- This core fills the inner bay of a drone's right wing panel and keeps its 0.5 mm plastic skins in shape.
- Bay: 309.8 mm between two ribs. Chord is 399 mm at the root end and 355 at the outer end; the nose lies 132 and 109 mm ahead of the main spar's axis.
- Depth: 14.6 per cent of the chord, flat underneath.
- Main spar: 32 mm tube, axis 22 mm above the underside, through the whole bay.
- Incidence pin: 12 mm tube, 150 mm behind the spar, axis 13 mm up, reaching 136 mm in from the root rib.
- Aileron lead: 2.5 mm thick, through the whole bay, 64 mm behind the spar's axis and 22 mm up. Its plug, 20 mm wide and 12 high, stands 8 mm into the bay from the root rib.
- Assembly: the core is lowered over both tubes from above; lower skin, ribs and tubes are already in place. Everything is bonded.
- Load: 1 kPa of air pressure at 3.8 g.
- Mass matters more than cost; 30 a year.

A solid core would carry far more foam than 1 kPa needs, so I hollow it. Rigid foam is routed from a block, outside first and then channels from below. The lower skin closes them.

Ten channels run from rib to rib beside the tubes: three behind the pin, four between pin and spar, three ahead. The second one behind the spar takes the aileron's plug and lead, with 4 mm free at each side of the plug. The webs between them are 2.5 mm thick. The widest channel is 33 mm, and over that span a 0.5 mm skin bends at only about 2 MPa. A 2 mm roof stays under the upper skin, with 6 mm corners that suit the cutter.

Both tube seats are open at the bottom, because the core goes down over tubes already in place. The pin's seat closes over its top. At the main spar the foam grips the sides up to 25 degrees above the axis and is hollow over it. The nose keeps about 8 mm of solid foam and the tail about 12, where a channel would leave little to bond.

The model, in CadQuery:

```python
"""Right inner core, drawn as the left one and mirrored.

x points to the nose, y to the left wing and z up. The main spar's axis lies at x = -60, the wing's underside at z = 0,
and y = 0 is the aeroplane's middle, so that the root rib's face toward this core is at y = -564.2.
"""

import math
import cadquery as cq

GLUE = 0.1  # bond line
PLY = 4
ROOT_Y, ROOT_LE, ROOT_TE = 560, 72, -328
TIP_Y, TIP_LE, TIP_TE = 1476, 6, -262
PANEL_GAP = 0.2
SKIN = 0.5
CORE_SHELL, CORE_WEB, CORE_R, CORE_NOSE, CORE_TAIL, CORE_CUT = 2, 2.5, 6, 6, 18, 8  # the cores are hollowed from below into channels
COVE_ANGLE = 25
THICKNESS, NOSE_Z = 0.146, 15  # of the chord; height of the leading edge
WEDGE, WEDGE_ANGLE, EDGE_T = 80, 8, 1.6  # the straight rear of every section: length, half angle, trailing edge
UPPER = [(0, 0), (0.016, 0.24), (0.06, 0.52), (0.125, 0.74), (0.25, 0.95), (0.38, 1), (0.56, 0.92), (0.78, 0.66)]  # along, up from the nose
LOWER = [(0, 1), (0.016, 0.55), (0.06, 0.28), (0.14, 0.08), (0.25, 0)]
SPAR_X = -60
SPAR_Z = 22
JOINER_D = 32
REAR_X = -210
REAR_Z = 13
PIN_D = 12
PANEL_RIBS = (ROOT_Y + PANEL_GAP + PLY / 2, 876)  # at the root, and where the aileron starts
STAB_T = 26


def tan(angle):
    return math.tan(math.radians(angle))


def cos(angle):
    return math.cos(math.radians(angle))


def sin(angle):
    return math.sin(math.radians(angle))


def across(y):
    """The upright plane at y, on which a section is drawn as x and height. It extrudes toward -y."""
    return cq.Plane(origin=(0, y, 0), xDir=(1, 0, 0), normal=(0, -1, 0))


def wing_edges(y):
    t = (y - ROOT_Y) / (TIP_Y - ROOT_Y)
    return ROOT_LE + t * (TIP_LE - ROOT_LE), ROOT_TE + t * (TIP_TE - ROOT_TE)


def curve(points, steps, first, last, inset):
    line = cq.Edge.makeSpline(points, tangents=[first, last], parameters=steps, scale=False)
    tangents = [line.tangentAt(step, mode="parameter") for step in steps]
    points = [p + cq.Vector(-t.y, t.x, 0) * inset for p, t in zip(points, tangents)]
    return cq.Edge.makeSpline(points, tangents=[first * (1 - abs(inset) / 25), last], parameters=steps, scale=False)


def wing_section(le, te, inset, cut):
    """Outline of a wing section, inset from the outside, and ending cut short of the trailing edge."""
    run, top, slope = le - te - WEDGE, THICKNESS * (le - te), tan(2 * WEDGE_ANGLE)
    points = [cq.Vector(le - u * run, NOSE_Z + (top - NOSE_Z) * up, 0) for u, up in UPPER]
    points.append(cq.Vector(te + WEDGE, EDGE_T + slope * WEDGE, 0))
    steps = [*(math.sqrt(u) for u, _ in UPPER), 1.0]
    upper = curve(points, steps, cq.Vector(0, 1.8 * (top - NOSE_Z), 0), cq.Vector(-1, -slope, 0) * (2 * run), inset)
    points = [cq.Vector(le - u * run, NOSE_Z * up, 0) for u, up in LOWER]
    steps = [math.sqrt(u) for u, _ in LOWER]
    lower = curve(points, steps, cq.Vector(0, -4 * NOSE_Z, 0), cq.Vector(-run, 0, 0), -inset)
    upper_end = cq.Vector(te + cut, EDGE_T + slope * cut - inset * math.hypot(1, slope), 0)
    lower_end = cq.Vector(te + cut, inset, 0)
    return cq.Wire.assembleEdges([
        upper,
        cq.Edge.makeLine(upper.endPoint(), upper_end),
        cq.Edge.makeLine(upper_end, lower_end),
        cq.Edge.makeLine(lower_end, lower.endPoint()),
        lower,
    ])


def spread(x0, x1, count):
    """So many channels side by side, with a web between them and at both sides."""
    pitch = (x1 - x0 - CORE_WEB) / count
    return [(x0 + k * pitch + CORE_WEB, x0 + (k + 1) * pitch) for k in range(count)]


def flanks(x, d, angle=0):
    """The rear and the front of a tube's bond line, at an angle above its middle."""
    return [x + side * (d + GLUE) / 2 * cos(angle) for side in (-1, 1)]


def ceiling(section, x):
    upright = cq.Edge.makeLine(cq.Vector(x, -99, 0), cq.Vector(x, 99, 0))
    inside = cq.Face.makeFromWires(section).intersect(upright)
    return max(v.Y for v in inside.Vertices()) - CORE_SHELL


def channel_section(section, x0, x1):
    """Outline of a channel, open below and with its upper corners rounded."""
    below = -STAB_T
    outline = cq.Wire.makePolygon(
        [
            cq.Vector(x0, below, 0),
            cq.Vector(x1, below, 0),
            cq.Vector(x1, ceiling(section, x1), 0),
            cq.Vector(x0, ceiling(section, x0), 0),
        ],
        close=True,
    )
    return outline.fillet2D(CORE_R, [v for v in outline.Vertices() if v.Y > 0])


def wing_core_end(y, counts):
    """counts: of the channels behind the rear tube, between the tubes and ahead of the spar."""
    le, te = wing_edges(y)
    walls = [te + CORE_TAIL, *flanks(REAR_X, PIN_D), *flanks(SPAR_X, JOINER_D), le - CORE_NOSE]
    channels = [channel for x0, x1, count in zip(walls[::2], walls[1::2], counts) for channel in spread(x0, x1, count)]
    channels.append(flanks(SPAR_X, JOINER_D, COVE_ANGLE))
    section = wing_section(le, te, SKIN + GLUE, CORE_CUT)
    place = cq.Location(across(y))
    return section.moved(place), [channel_section(section, x0, x1).moved(place) for x0, x1 in channels]


def tube_cut(x, z, d, angle, y0, y1):
    """Room for a tube put in from below, reaching up its sides to the angle."""
    r, below, length = (d + GLUE) / 2, -STAB_T, y1 - y0 + 2
    slot = (
        cq.Workplane(across(y1 + 1))
        .moveTo(x - r, below)
        .lineTo(x - r, z)
        .threePointArc((x, z + r), (x + r, z))
        .lineTo(x + r, below)
        .close()
        .extrude(length)
    )
    above = (
        cq.Workplane(across(y1 + 2))
        .center(x, z + d / 2 * sin(angle) + 1 + d / 2)
        .rect(2 * d, d)
        .extrude(length + 2)
    )
    return slot.cut(above)


def make_left_inner_core():
    y0, y1 = PANEL_RIBS[0] + PLY / 2 + GLUE, PANEL_RIBS[1] - PLY / 2 - GLUE
    (section0, channels0), (section1, channels1) = (wing_core_end(y, (3, 4, 3)) for y in (y0, y1))
    core = cq.Workplane(obj=cq.Solid.makeLoft([section0, section1], True))
    for pair in zip(channels0, channels1):
        core = core.cut(cq.Workplane(obj=cq.Solid.makeLoft(list(pair), True)))
    for x, z, d, angle in [(SPAR_X, SPAR_Z, JOINER_D, COVE_ANGLE), (REAR_X, REAR_Z, PIN_D, 90)]:
        core = core.cut(tube_cut(x, z, d, angle, y0, y1))
    return core


left = make_left_inner_core()

result = left.mirror("XZ")
```
